Close the control module of a harvester head against water to IP67. The module's case is aluminium, 144 x 170 mm outside with 8 mm corners and 60 mm deep. Four M6 x 75 screws, on a 130 x 154 mm rectangle about its centre, pass through lid and case into threads in the steel plate behind. Inside the screws lies a foam gasket, 5 mm wide and 126 x 160 mm over its outside, with 17 mm outer corners that clear the screws, standing 1 mm above the rim. Squeezed flush, it pushes back with about 0.1 MPa. The module sits under a hood, so no branches reach it, but damp and vibration do. The need is 150 a year.

The lid has to squeeze the foam evenly between screws that are up to 154 mm apart, so stiffness sets its thickness. The gasket pushes with 0.1 × 5 = 0.5 N/mm. Taking half the lid as a beam 72 mm wide and 5 mm thick, it bows 0.07 mm over 154 mm, little against the 1 mm squeeze. The screws agree: 75 − 60 − 5 leaves 10 mm in the steel.

A flat plate is enough, because the gasket already has its place in the case. It is laser cut from 6061-T6, the case's own kind of metal, so the two do not corrode each other. The outline follows the case, leaving no edge to catch a cable. The 6.6 mm holes give the long screws a little freedom to find their threads.

The model, in build123d:

```python
"""Module lid."""

import math
from build123d import *

MODULE_SIZE = (144, 170, 60)
MODULE_SCREWS = [(x, y) for x in (-65, 65) for y in (-77, 77)]
MODULE_LID_T = 5


def facing_up(edges):
    face = Face(Wire(edges))
    return face if face.normal_at().Z > 0 else -face


def outline(corners):
    """A face from corners (x, y) or (x, y, radius)."""
    points, runs = [Vector(c[0], c[1]) for c in corners], []
    for k, (p, corner) in enumerate(zip(points, corners)):
        a, b = (points[k - 1] - p).normalized(), (points[(k + 1) % len(points)] - p).normalized()
        r, half = (*corner, 0)[2], math.radians(a.get_angle(b)) / 2
        runs.append((p + a * r / math.tan(half), p + (a + b).normalized() * (r / math.sin(half) - r), p + b * r / math.tan(half)) if r else (p,))
    return joined(runs)


def joined(runs):
    edges = []
    for run, following in zip(runs, runs[1:] + runs[:1]):
        edges += [Edge.make_three_point_arc(*run)] if len(run) == 3 else []
        edges += [Edge.make_line(run[-1], following[0])] if (Vector(run[-1]) - Vector(following[0])).length > 1e-6 else []
    return facing_up(edges)


def oblong(x0, y0, x1, y1, r=0):
    return outline([(x0, y0, r), (x1, y0, r), (x1, y1, r), (x0, y1, r)])


def holes(places, d):
    with Locations(*places):
        Hole(d / 2)


def module_outline():
    x, y = MODULE_SIZE[0] / 2, MODULE_SIZE[1] / 2
    return oblong(-x, -y, x, y, 8)


with BuildPart() as part:
    extrude(module_outline(), MODULE_LID_T)
    holes(MODULE_SCREWS, 6.6)

result = part.part
```
